- Guides the long side of a pallet, 1,420 x 1,120 mm, as it is pushed onto a lift carriage. One fence stands on each side.
- Datum: carriage centreline x = 0, deck surface z = 0. The centred pallet's edge is at x = 560.
- The fence is held by a side bar whose inner face is at x = 568, from z = -80 to -30. The bar has two M8 threads at z = -55, 1,120 mm apart and centred on the pallet's length.
- Screw heads on the inner side must stay below the deck.
- A crooked pallet pushes outward with up to 500 N, 75 mm above the deck.
- It rubs on wood and must be easy to replace. Dry hall.
- 24 a year.

Wood would soon rub paint off, so this is S235 sheet, cut by laser, bent, hot-dip galvanised and screwed on.

The sheet is 6 mm thick, and its inner face lies at x = 564, which leaves the pallet 4 mm on each side. For this the side bar's designer is asked to move the bar's inner face out by 2 mm, from x = 568 to x = 570; without that, only 2 mm would be left. The sheet is 1,413 mm long over its bent ends and 150 mm high, half above the deck and half below. The lower half reaches the side bar and keeps the screws out of the pallet's way.

A 500 N push acts 105 mm above the bar's top edge: 52 N m. Only the two screws hold the sheet back, 25 mm below that edge. A push above one of them pulls it with 2,100 N and bends a strip only some 64 mm wide. In 4 mm galvanised sheet, DX51D, that would be about 308 MPa, and as DX51D has no guaranteed yield point, it might stay bent. In 6 mm S235 it is about 137 MPa, against a yield point of 235 MPa. At the tip of a bent end the same push bends the sheet on a slant, with an arm of 158 mm and across some 89 mm: 79 N m, or about 148 MPa.

The two holes are 16 x 10 mm slots lying lengthwise, because the threads stand 1,120 mm apart in a welded frame. The corners have a 20 mm radius.

A pallet that comes more than 4 mm off the middle would strike flat ends. So the sheet has a lead-in at both ends: the last 60 mm, bent outward by 20° with an inside radius of 6 mm. That takes in a pallet up to 24 mm off, and one part still serves both sides. Below z = -25 the sheet ends before the bends, 620 mm from its middle, so the lead-ins pass 5 mm above the side bar.

The model, in FreeCAD:

```python
"""Supply fence, drawn about its middle: X runs along the pallet, Y upward from the deck surface, and Z outward through the sheet, with Z = 0 at the brief's x = 567."""

import math

import FreeCAD as App
import Part
from FreeCAD import Vector


def both(size):
    return (-size, size)


SLOT = {8: (16, 10)}  # length and width, for screws that stand far apart
PALLET = (1120, 1420, 130)  # width, length, height
SUPPLY_FENCE = (6, 150)  # thickness and height; S235, hot-dip galvanised after bending
LEAD_IN = (60, 20, -25)  # the bent ends: length, angle outward, and lower edge, which clears the side bar
BEND_R, CORNER = 6, 20


def make_slot(x, y, length, width, t):
    """Slot cutter along X, about z = 0."""
    r, s, z = width / 2, (length - width) / 2, -t / 2
    edges = [
        Part.LineSegment(Vector(x - s, y - r, z), Vector(x + s, y - r, z)),
        Part.Arc(Vector(x + s, y - r, z), Vector(x + s + r, y, z), Vector(x + s, y + r, z)),
        Part.LineSegment(Vector(x + s, y + r, z), Vector(x - s, y + r, z)),
        Part.Arc(Vector(x - s, y + r, z), Vector(x - s - r, y, z), Vector(x - s, y - r, z)),
    ]
    return Part.Face(Part.Wire([edge.toShape() for edge in edges])).extrude(Vector(0, 0, t))


def make_supply_fence():
    """The lower part lies on the side bar; the band above it runs on into the lead-ins."""
    (t, height), (length, angle, low) = SUPPLY_FENCE, LEAD_IN
    bend = PALLET[1] / 2 - length
    out = Vector(math.cos(math.radians(angle)), math.sin(math.radians(angle)), 0)
    foot = bend - 1.5 * CORNER  # the lower part's end: the radius in the inner corner stops short of the bend
    tip_x, tip_z = bend + length * out.x, length * out.y - t / 2  # on the pallet's side
    inside = bend - t * out.y / (1 + out.x)
    right = [(bend, -t / 2), (tip_x, tip_z), (tip_x - t * out.y, tip_z + t * out.x), (inside, t / 2)]

    lower = Part.makeBox(2 * foot, height / 2 + CORNER, t, Vector(-foot, -height / 2, -t / 2))
    lower = lower.makeFillet(CORNER, [e for e in lower.Edges
                                      if abs(e.Length - t) < 0.01 and e.CenterOfMass.y < 0])
    for x in both(PALLET[1] / 2 - 150):
        lower = lower.cut(make_slot(x, -55, *SLOT[8], t))

    section = right + [(-x, z) for x, z in reversed(right)]
    points = [Vector(x, height / 2, z) for x, z in section]
    band = Part.Face(Part.makePolygon(points + points[:1])).extrude(Vector(0, low - height / 2, 0))
    for x, z, radius in ((bend, -t / 2, BEND_R + t), (inside, t / 2, BEND_R)):
        band = band.makeFillet(radius, [e for e in band.Edges
                                        if abs(e.Length - (height / 2 - low)) < 0.01
                                        and abs(abs(e.CenterOfMass.x) - x) < 0.01
                                        and abs(e.CenterOfMass.z - z) < 0.01])

    fence = band.fuse(lower).removeSplitter()
    across = [e for e in fence.Edges if abs(e.Length - t) < 0.01]
    tips = [e for e in across if abs(e.CenterOfMass.x) > bend + length / 2]
    inner = [e for e in across
             if abs(abs(e.CenterOfMass.x) - foot) < 0.01 and abs(e.CenterOfMass.y - low) < 0.01]
    return fence.makeFillet(CORNER, tips + inner)


result = make_supply_fence()
Part.show(result)
```
